Design the side wall of a rack-mounted RF matching box; each box has one on the left and one on the right, 400 a year in all. The walls stand 448 mm apart over their outer faces and must pass a 450 mm rack opening with their fastenings, between a floor and a cover 140 mm apart and between front and rear panels 420 mm apart; inside, each meets an upright bracket reaching 28 mm back from the front panel and a divider's flange 60 to 80 mm back. About 38 m³/h of cooling air enters through one wall and leaves through the other, centred 352 mm behind the front panel and 70 mm above the floor, opposite a fan with an 88 mm bore, through openings at most 5 mm wide, and each wall hangs half of the 10.9 kg box from its front bracket, a moment of about 11 N m.

Only 1 mm is free on each side of the body in the rack opening, so no screw head may stand out. The five screws into bracket and divider are countersunk flush.

The wall is 2 mm aluminium sheet, laser cut and folded, with flanges 20 mm wide at top, bottom and rear. Ten clinch nuts in them let cover, floor and rear panel be screwed on from outside. The piece is symmetrical about its mid-height, so turned over it fits the other side.

Three M3 screws hold the front bracket, the outer two 100 mm apart. The moment loads each of these with 11 / 0.1 = 110 N.

The vent has 57 slots of 4 x 28 mm with 2 mm bars between them. They open 62 cm², about the area of the fan's bore, and the air passes at 38 / 3,600 / 0.0062 = 1.7 m/s.

CAD program (CadQuery, mm):

```python
"""Side, as it stands on the left.

x = 0 is its outer face, y = 0 the back of the front panel, and z = 0 its mid-height, 70 mm above the floor.
"""

import cadquery as cq

SIDE_SCREW_Y, SIDE_SCREW_Z = 20, (-50, 0, 50)  # screws into the front bracket
T = 2  # sheet, and its inside bend radius
BEND = 2 * T
BODY_W, DEPTH, WALL_H, PANEL_GAP = 448, 420, 140, 0.5
EDGE_X, EDGE_Y = 215, (45, 155, 265, 375)  # cover and floor screws, from the middle of the box and from the front panel
FLANGE = 20
INSET = 12
FLANGE_H = WALL_H - 2 * (BEND + T)
DIVIDER_Y = 78  # front face of the divider
VENT_W = 4
VENT_L = 28
VENT_WEB = 2
CLEAR = {3: 3.4, 4: 4.5, 5: 5.5}
CLINCH_HOLE, COUNTERSINK = {3: 4.2, 4: 5.4, 5: 6.4}, {3: 6, 4: 8}
COIL_Y = 352

length = DEPTH - BEND - PANEL_GAP
low_corner = (False, False, True)

# wall with its top and bottom flanges
channel = (
    cq.Workplane("XY", origin=(0, PANEL_GAP, 0))
    .box(FLANGE, length, WALL_H, centered=low_corner)
    .edges("|Y and <X")
    .fillet(BEND)
    .cut(
        cq.Workplane("XY", origin=(T, PANEL_GAP, 0))
        .box(FLANGE - T, length, WALL_H - 2 * T, centered=low_corner)
        .edges("|Y and <X")
        .fillet(T)
    )
)

# wall with its rear flange
rear = (
    cq.Workplane("XY", origin=(0, PANEL_GAP, 0))
    .box(FLANGE, DEPTH - PANEL_GAP, FLANGE_H, centered=low_corner)
    .edges("|Z and <X and >Y")
    .fillet(BEND)
    .cut(
        cq.Workplane("XY", origin=(T, PANEL_GAP, 0))
        .box(FLANGE - T, DEPTH - PANEL_GAP - T, FLANGE_H, centered=low_corner)
        .edges("|Z and <X and >Y")
        .fillet(T)
    )
)

side = channel.union(rear)

# cover and floor screws, through both flanges
side = (
    side.copyWorkplane(cq.Workplane("XY", origin=(0, 0, WALL_H / 2)))
    .pushPoints([(BODY_W / 2 - EDGE_X, y) for y in EDGE_Y])
    .hole(CLINCH_HOLE[3])
)

# rear panel screws
side = (
    side.copyWorkplane(cq.Workplane("ZX", origin=(0, DEPTH, 0)))
    .pushPoints([(z, INSET) for z in (-WALL_H / 4, WALL_H / 4)])
    .hole(CLINCH_HOLE[3], BEND)
)

# bracket and divider screws: flush, to pass the rack's 450 opening
side = (
    side.copyWorkplane(cq.Workplane("ZY"))
    .pushPoints(
        [(z, SIDE_SCREW_Y) for z in SIDE_SCREW_Z]
        + [(z, DIVIDER_Y + T - INSET) for z in (-WALL_H / 4, WALL_H / 4)]
    )
    .cskHole(CLEAR[3], COUNTERSINK[3], 90, depth=T)
)

# vents
vents = (
    cq.Workplane("YZ", origin=(0, COIL_Y, 0))
    .rarray(VENT_W + VENT_WEB, VENT_L + VENT_WEB, 19, 3)
    .slot2D(VENT_L, VENT_W, 90)
    .extrude(T, both=True)
)
side = side.cut(vents)

result = side
```
